A bin cradle tips on a shaft that runs through a hollow sheet-metal leg, and this hub carries the shaft's bushes. From the leg wall's bin-side face, the 2.28 mm wall and a 3 mm plate starting at 37 mm both have 80.2 mm holes for it. The cradle lies 29 mm on the bin side; a chain wheel's hub begins at 47 mm and pulls with 4.9 kN at 62 mm. Two flanged polymer bushes, 55 mm outside, each enter by 28 mm. The clamp adds 4.4 kN along the axis. It all dips into fruit water, without paint or grease. Two per gripper, 200 a year.

The chain pulls outside the bushes, so I set these well apart between cradle and chain wheel. The hub is 62 mm long, from 17 mm on the bin side to 45 mm behind, and the bushes' middles are 34 mm apart. The outer bush then carries 4.9 kN × 65 / 34 = 9.4 kN from the chain, or 6.7 MPa on 50 × 28 mm. The hub is turned from 304 tube, 80 mm outside and 55 mm inside. The 12.5 mm wall leaves metal around the press fits and lets the hub be welded to the much thinner leg. Small chamfers at both mouths lead the bushes in. The bore is one plain diameter, so both bushes line up.

The part in CadQuery (millimetres):

```python
"""Tilt hub. z runs along its axis, away from the bin; the leg wall's bin-side face is at z = 610."""

import cadquery as cq

EDGE = 0.6
HUB_OD = 80
HUB_Y = (593, 655)
BUSH = (55, 30, 63, 2)

# a lead-in chamfer on each sharp edge
result = (
    cq.Workplane("XY", origin=(0, 0, HUB_Y[0]))
    .circle(HUB_OD / 2)
    .circle(BUSH[0] / 2)
    .extrude(HUB_Y[1] - HUB_Y[0])
    .edges("%CIRCLE")
    .chamfer(EDGE)
)
```
